- Job: a line with the look of polished metal round the top cover of a household floor robot.
- Datum: the body's upright axis, and the top of the housing's deck as height 0. Sizes in mm.
- Deck: in the rear half flat out to 141 from the axis; in front it ends at the ledge's edge. On it stands an oval ledge, 1.6 high, reaching 137.8 aft and 105.8 forward, 275.6 wide. Its arcs have radii of 137.8 (rear), 226.8 (front) and 93.8 (sides).
- A second step, 2.5 high, runs parallel to the ledge's edge, 4.1 inside it.
- Top cover: its flat underside lies at height 3.4. Its upright edge runs from 3.4 to 4.7, parallel to the ledge and 0.9 inside it. It is fixed down all round.
- In front, a bumper slides 4 back and forth just below, its top at -0.3.
- Load: wiping and knocks by hand.
- Needed: 100,000 a year.

The ring has to look like metal and stay put between two neighbours, so it needs no fixings of its own. I mould it in ABS, which takes chrome plating well.

A flange 1.8 thick fills the height between ledge and cover, and the cover clamps it. The underside is recessed to drop over the ledge with 0.3 to spare, which centres the ring. The cover's edge has 0.2 round it.

Outside, the ring is 282 wide, 141 aft and 109 forward, so in the rear half it ends where the deck's flat does. From its widest line, 0.7 above the deck, the visible face leans in by 3 over a height of 4. It ends level with the top of the cover's edge, so no step catches a cloth.

Its underside stops at the deck's height, which leaves the bumper 0.3. Everything narrows away from the widest line or opens along the draw, so a plain two-part mould releases it.

The model, in build123d:

```python
"""Trim ring. Heights here count from the floor: the deck's top, the brief's height 0, lies at DECK_Z. Forward is -x."""

import math
from build123d import *

DRAFT = 0.6
DECK_Z = 68.3
RING_OVAL = (141, 141, -109, 230, 97)  # rear tip and radius, front tip and radius, side radius
RING_SEAT, RING_TOP, PANEL_Z, PANEL_INSET = 69.9, 73, 71.7, 4.1


def polar(r, degrees, about=(0, 0)):
    return about[0] + r * math.cos(math.radians(degrees)), about[1] + r * math.sin(math.radians(degrees))


def oval(sizes, inset=0):
    """Four tangent arcs."""
    rear, rear_r, front, front_r, side_r = sizes
    a, b = rear - rear_r, front + front_r
    x = (a + b) / 2 + ((rear_r - side_r) ** 2 - (front_r - side_r) ** 2) / (2 * (b - a))
    y = math.sqrt((rear_r - side_r) ** 2 - (x - a) ** 2)
    first, second = math.degrees(math.atan2(y, x - a)), math.degrees(math.atan2(y, x - b))
    arcs = [((a, 0), rear_r, -first, first), ((x, y), side_r, first, second), ((b, 0), front_r, second, 360 - second), ((x, -y), side_r, -second, -first)]
    return Face(Wire([Edge.make_three_point_arc(*(polar(r - inset, t, c) for t in (t0, (t0 + t1) / 2, t1))) for c, r, t0, t1 in arcs]))


def level(edges, z):
    """Those that lie at that height."""
    return edges.filter_by(lambda edge: all(abs((edge @ t).Z - z) < 0.01 for t in (0, 0.5, 1)))


def prism(outline, z0, z1, draft=DRAFT, r=0):
    """The outline at z0, carried to z1 and narrowing on the way; r rounds its far edge."""
    solid = Solid.extrude(outline, (0, 0, z1 - z0))
    if draft:
        sides = [f for f in solid.faces() if abs(f.normal_at().Z) < 0.5]
        solid = solid.draft(sides, Plane((0, 0, 0), z_dir=(0, 0, z1 - z0)), draft)
    if r:
        solid = solid.fillet(r, level(solid.edges(), z1 - z0))
    return Pos(Z=z0) * solid


def pad(outlines, z0, z1, draft=DRAFT, mode=Mode.ADD, on=Plane.XY, r=0):
    add([on.location * prism(o, z0, z1, draft, r) for o in (outlines if isinstance(outlines, list) else [outlines])], mode=mode)


def pocket(outlines, z0, z1, draft=DRAFT, on=Plane.XY, r=0):
    pad(outlines, z0, z1, draft, Mode.SUBTRACT, on, r)


with BuildPart() as ring:
    pad(oval(RING_OVAL), DECK_Z + 0.7, DECK_Z, 2)
    pad(oval(RING_OVAL), DECK_Z + 0.7, RING_TOP, 37)
    pocket(oval(RING_OVAL, 2.9), DECK_Z, RING_SEAT, 2)
    pocket(oval(RING_OVAL, PANEL_INSET - 0.2), RING_TOP, PANEL_Z, 2)
    pocket(oval(RING_OVAL, 7), PANEL_Z, RING_SEAT, 2)  # leaves the flange that the panel clamps

result = ring.part
```
